A compound gear for a servo, turning on a fixed 1.2 mm pin that stands on a post. Zero height is the post's top, where the gear rests. Sizes are in mm.

- The post is 5.0 across and widens to 6 below -2.7.
- Input: 12-tooth pinion, module 0.2, shift +0.6, centres 6.0, from -3.7 to -1.1. Reduce 4:1.
- Output: 30-tooth wheel, module 0.3, shift +0.05, on the same centres, from 2.85 to 4.35. Reduce 10:3.
- Between those two, on their axis, a 4.68 pinion turns from -1.1 to 2.85.
- A wheel under the input side, 11.22 across, has its top at -2.7 and can rise 0.15.
- A fixed boss overhead ends at 4.7; allow 0.15 of float.
- Torque at stall is 49 mN m; speed up to 716 rpm, greased.

200,000 gears a year.

The input lies below the post's top and the output well above it, so the gear has to reach down round the post. I make it a cup: a 48-tooth wheel at the rim, a 1 mm roof, and a nine-tooth pinion on top. The cup is 6.9 mm outside and 5.4 mm inside. That leaves 0.2 mm to the post and 0.21 mm to the pinion turning beside it.

A 2.6 mm boss under the roof carries the gear on the post, at a small radius where friction costs least. The bore is 4.55 mm long, which steadies the gear on its thin pin.

The pinion's teeth start right at the cup's roof, where a hob could not run out. So I mould the whole gear from 42CrMo4 powder, ream the bore to 1.22 mm, and harden it. A shift of +0.45 all but removes undercut from the nine teeth, and leaves 0.5 mm of steel round the bore.

The part in build123d (millimetres):

```python
"""Second gear. Wheel, cup and pinion in one. The cup stands over the post and rests on it with a small boss.

The gear is drawn up from its wheel's lower face, z = 0, which lies 2.35 below the post's top.
Names in _Z are heights in the servo, where the post's top is BRIDGE_Z. stock is left in the bore for reaming; at 0 the gear is finished.
"""

import math
from build123d import *

DIMPLE_D, DIMPLE_DEPTH, PIP_D = 2, 0.25, 0.8  # round the gates
DECK_Z = 18
RUN, END_FLOAT = 0.2, 0.15  # least gap between a wheel and what it passes, and each gear's axial play
GAP = RUN + END_FLOAT  # above a wheel, so that RUN is left when it floats up
STAGE_2 = (0.2, 12, 48, 0.6, -0.6, 0.02)  # bronze on steel
STAGE_3 = (0.3, 9, 30, 0.45, 0.05, 0.012)  # steel on steel; 35 N at stall, 215 MPa at the wheel's roots
PRESSURE_ANGLE = 20
WHEEL_1_T = 1
WHEEL_2_T = 0.9
WHEEL_1_Z = DECK_Z + RUN
WHEEL_2_Z = WHEEL_1_Z + WHEEL_1_T + GAP
GATE_R, GATE_D, GATE_DIMPLE = 3.4, 0.6, (1.2, 0.15)  # each moulded gear has three sunk gates
BRIDGE_Z, CUP_D, CUP_ROOM_D, CUP_TOP_T, THRUST_D = 21.9, 6.9, 5.4, 1, 2.6  # gear 2 and its rest
RUNNING, BREAK = 0.02, 0.1  # play of the gear on its pin; edge break
OUTER_PIN_D = 1.2
BUSH_Z = 26.6
OUTER_BORE = OUTER_PIN_D + RUNNING
PINION_2_TOP = BUSH_Z - END_FLOAT
CUP_TOP = BRIDGE_Z + RUN + CUP_TOP_T
UP = (Align.CENTER, Align.CENTER, Align.MIN)


def level(z):
    return Plane.XY.offset(z)


def pinion_of(stage):
    return stage[0], stage[1], stage[3], stage[5]


def wheel_of(stage):
    return stage[0], stage[2], stage[4], stage[5]


def tip_d(gear):
    """Pinions are topped by a tenth of the module, which keeps a land on their teeth."""
    module, teeth, shift, _ = gear
    return round(module * (teeth + 2 + 2 * shift - 0.2 * (teeth < 17)), 2)


def polar(radius, angle):
    return radius * math.cos(angle), radius * math.sin(angle)


def gear_outline(gear):
    """Involute teeth, the first on +X; each flank is an arc through three of its points."""
    module, teeth, shift, thinning = gear
    alpha = math.radians(PRESSURE_ANGLE)
    pitch = module * teeth / 2
    base, root, tip = pitch * math.cos(alpha), pitch - module * (1.25 - shift), tip_d(gear) / 2
    start = max(base, root)

    def half(radius):
        roll = math.acos(min(base / radius, 1))
        thickness = module * (math.pi / 2 + 2 * shift * math.tan(alpha)) - thinning
        return thickness / (2 * pitch) + math.tan(alpha) - alpha - math.tan(roll) + roll

    step = 2 * math.pi / teeth
    with BuildSketch(mode=Mode.PRIVATE) as outline:
        with BuildLine():
            for k in range(teeth):
                for side in (-1, 1):
                    ThreePointArc(*[polar(r, k * step + side * half(r)) for r in (start, (start + tip) / 2, tip)])
                    if root < start:
                        Line(*[polar(r, k * step + side * half(start)) for r in (root, start)])
                ThreePointArc(*[polar(tip, k * step + a) for a in (-half(tip), 0, half(tip))])
                ThreePointArc(*[polar(root, k * step + a) for a in (half(start), step / 2, step - half(start))])
        make_face()
    return outline.sketch


def half_section(points):
    """Radius and height of a turned shape, to be revolved about Z."""
    with BuildSketch(Plane.XZ, mode=Mode.PRIVATE) as outline:
        Polygon(*points, align=None)
    return outline.sketch


def bore(d, length):
    """A through hole along +Z with both its edges broken."""
    with BuildPart(mode=Mode.PRIVATE) as hole:
        revolve(half_section([(0, 0), (d / 2 + BREAK, 0), (d / 2, BREAK), (d / 2, length - BREAK), (d / 2 + BREAK, length), (0, length)]), Axis.Z)
    return hole.part


def dimple(d=DIMPLE_D, depth=DIMPLE_DEPTH, pip_d=PIP_D):
    """The hollow round a pin gate, below z = 0, with the gate's pip left in it."""
    with BuildPart(mode=Mode.PRIVATE) as hollow:
        revolve(half_section([(pip_d / 2, 0), (pip_d / 2, -depth), (d / 2 - depth, -depth), (d / 2, 0)]), Axis.Z)
    return hollow.part


stock = 0.0

with BuildPart() as gear:
    extrude(Rot(0, 0, 180 / STAGE_2[2]) * gear_outline(wheel_of(STAGE_2)), WHEEL_2_T)
    Cylinder(CUP_D / 2, CUP_TOP - WHEEL_2_Z, align=UP)
    fillet(gear.edges().group_by(Axis.Z)[-1], 2 * RUN)
    with BuildPart(mode=Mode.SUBTRACT) as room:
        Cylinder(CUP_ROOM_D / 2, CUP_TOP - CUP_TOP_T - WHEEL_2_Z, align=UP)
        fillet(room.edges().group_by(Axis.Z)[-1], RUN)
    extrude(level(CUP_TOP - WHEEL_2_Z) * gear_outline(pinion_of(STAGE_3)), PINION_2_TOP - CUP_TOP)
    with Locations((0, 0, BRIDGE_Z - WHEEL_2_Z)):
        Cylinder(THRUST_D / 2, CUP_TOP_T, align=UP)
        add(bore(OUTER_BORE - stock, PINION_2_TOP - BRIDGE_Z), mode=Mode.SUBTRACT)
    with Locations(Rot(180, 0, 0)), PolarLocations(GATE_R, 3):
        add(dimple(*GATE_DIMPLE, GATE_D), mode=Mode.SUBTRACT)

result = gear.part
```
